- Keeps a pulse coil from bursting.
- The coil is 90 mm in diameter and 17 mm high; datum is its lower face.
- Two flat copper leads, 1.5 mm thick, leave it radially: one in the lower face, one in the upper face, 16.6° apart.
- Each pulse presses outwards with 5.4 MPa. Assume that all of it reaches the coil's rim and that the copper carries none.
- A pulse comes every 4 s for years.
- Earthed water pipes stand 54 mm from the axis; the coil is at 1,000 V.
- It lies in the pulsed field, and resin is cast round it.
- Quantity: 120 a year.

A steel band would be strong, but also a shorted turn and an earth path to the pipes. Glass roving in epoxy, wound straight onto the coil, is strong round the hoop and insulates. Winding it in place also leaves no gap for the coil to jump across.

The leads decide the height: the ring fills the 14 mm between them, from 1.5 to 15.5 mm, so no lead cuts through it. The pipes decide the outside: 106 mm diameter leaves 1 mm to them.

That makes the wall 8 mm. The hoop stress is 5.4 x 45 x 17 / (14 x 8) = 37 MPa, a small part of what wound glass bears, which is what a load repeated for years calls for.

The part in build123d (millimetres):

```python
"""Reinforcing ring. An unbroken band of glass roving between the coil's tails; it shares the hoop load with the copper."""

from build123d import *

PLAY = 0.1  # half of it widens the drawn bore, to keep ring and coil separate solids; the wound ring has no gap
COIL_D = 90
COIL_H = 17
RING_D = 106
STRIP_T = 1.5
RING_H = COIL_H - 2 * STRIP_T
UP = (Align.CENTER, Align.CENTER, Align.MIN)


def ring(bore, outside, height):
    with BuildPart() as part:
        Cylinder(outside / 2, height, align=UP)
        Hole(bore / 2)
    return part.part


result = Pos(Z=STRIP_T) * ring(COIL_D + PLAY / 2, RING_D, RING_H)
```
